- First gear of a small servo, on the motor's shaft: 27,500 rpm free running, 2.1 mN m at the current limit.
- Shaft: 0.8 mm, knurled where the gear sits, smooth at the tip over which it is fitted. The motor can't bear a press force.
- Mating wheel: 32 teeth, module 0.15, 20 degrees, shift −0.51, axis 3.2 mm away; it must turn at about 9,450 rpm. Backlash 0.03 mm.
- Along the shaft, from the case's roof: that wheel lies at 0.13 to 0.63 mm. A second wheel, with the same teeth and axis, starts at 1.73 mm and has to slide past this gear during assembly.
- Runs in grease. 2,000 a year.

27,500 / 9,450 with a 32-tooth wheel gives 11 teeth. At module 0.15 they measure 2.03 mm over the tips. A positive shift of 0.35 thickens their roots, and stub tips keep a land wide enough to mould.

The gear is metal injection moulded in 16MnCr5, its bore is broached, and it is case-hardened.

It is 0.8 mm long: enough to cover the wheel's 0.5 mm face with room for setting, and short enough to stay clear of the second wheel.

The bore is 0.82 mm, so the gear slides over the tip, centres on the knurl and is bonded there without force on the motor. Over about 0.7 mm of bond the shear is 2.1 / (π x 0.8 x 0.7 x 0.4) = 3 MPa. The bore's mouth is chamfered on the motor's side, which goes over the shaft first.

The part in CadQuery (millimetres):

```python
"""Motor pinion. z = 0 faces the motor, 0.9 mm from the case's roof, and the teeth run to -z, toward the roof."""

import math
import cadquery as cq

EDGE = 0.1  # chamfer of outer edges, tooth ends and small bores
STUB = 0.9  # modules: the pinions' short tips keep a land that the mould fills
FOOT = 0.85  # how deep the flank runs, in modules


def involute(angle):
    return math.tan(angle) - angle


FREE_MESH = 0.03
MODULE, TEETH, SHIFT, PRESSURE = 0.15, 11, 0.35, 20
MOTOR_SHAFT = 0.8
MOTOR_PINION_L = 0.8  # it ends 0.8 short of the second wheel
MOTOR_PINION_BORE = MOTOR_SHAFT + 0.02  # slides over the shaft's tip, centres on its knurl, and is bonded there


def polar(radius, angle):
    return radius * math.cos(math.radians(angle)), radius * math.sin(math.radians(angle))


tip = MODULE * (TEETH + 2 * STUB + 2 * SHIFT) / 2
foot = MODULE * (TEETH - 2 * FOOT + 2 * SHIFT) / 2  # where the flanks end and the root's fillet begins


def flank():
    """Five points (radius, degrees from the tooth's middle) of an involute flank."""
    alpha = math.radians(PRESSURE)
    pitch_r = MODULE * TEETH / 2
    base_r = pitch_r * math.cos(alpha)
    half = (MODULE * (math.pi / 2 + 2 * SHIFT * math.tan(alpha)) - FREE_MESH / 2) / (2 * pitch_r) + involute(alpha)
    start = max(base_r, foot)
    radii = [start + (tip - start) * (k / 4) ** 1.5 for k in range(5)]
    return [(r, math.degrees(half - involute(math.acos(min(base_r / r, 1))))) for r in radii]


def toothed():
    """The pinion's section with full round roots, with a tooth on +x."""
    side, step = flank(), 360 / TEETH
    heel, crest = side[0][1], side[-1][1]
    section = cq.Workplane("XY").moveTo(*polar(foot, -heel))
    for k in range(TEETH):
        middle = k * step
        section = (
            section.lineTo(*polar(side[0][0], middle - heel))
            .spline([polar(r, middle - a) for r, a in side[1:]], includeCurrent=True)
            .threePointArc(polar(tip, middle), polar(tip, middle + crest))
            .spline([polar(r, middle + a) for r, a in side[-2::-1]], includeCurrent=True)
            .lineTo(*polar(foot, middle + heel))
            .tangentArcPoint(polar(foot, middle + step - heel), relative=False)
        )
    return section.close()


def teeth(length, lead_in=EDGE):
    """A toothed length from z = 0 down, chamfered at its lower end."""
    chamfer = (
        cq.Workplane("XZ")
        .polyline([(tip - 2 * lead_in, -length - lead_in), (tip + lead_in, -length - lead_in), (tip + lead_in, 2 * lead_in - length)])
        .close()
        .revolve(360, (0, 0, 0), (0, 1, 0))
    )
    return toothed().extrude(-length).cut(chamfer)


bore = MOTOR_PINION_BORE

result = (
    teeth(MOTOR_PINION_L)
    .faces(">Z")
    .workplane(origin=(0, 0, 0))
    .cskHole(bore, bore + 2 * EDGE, 90)
)
```
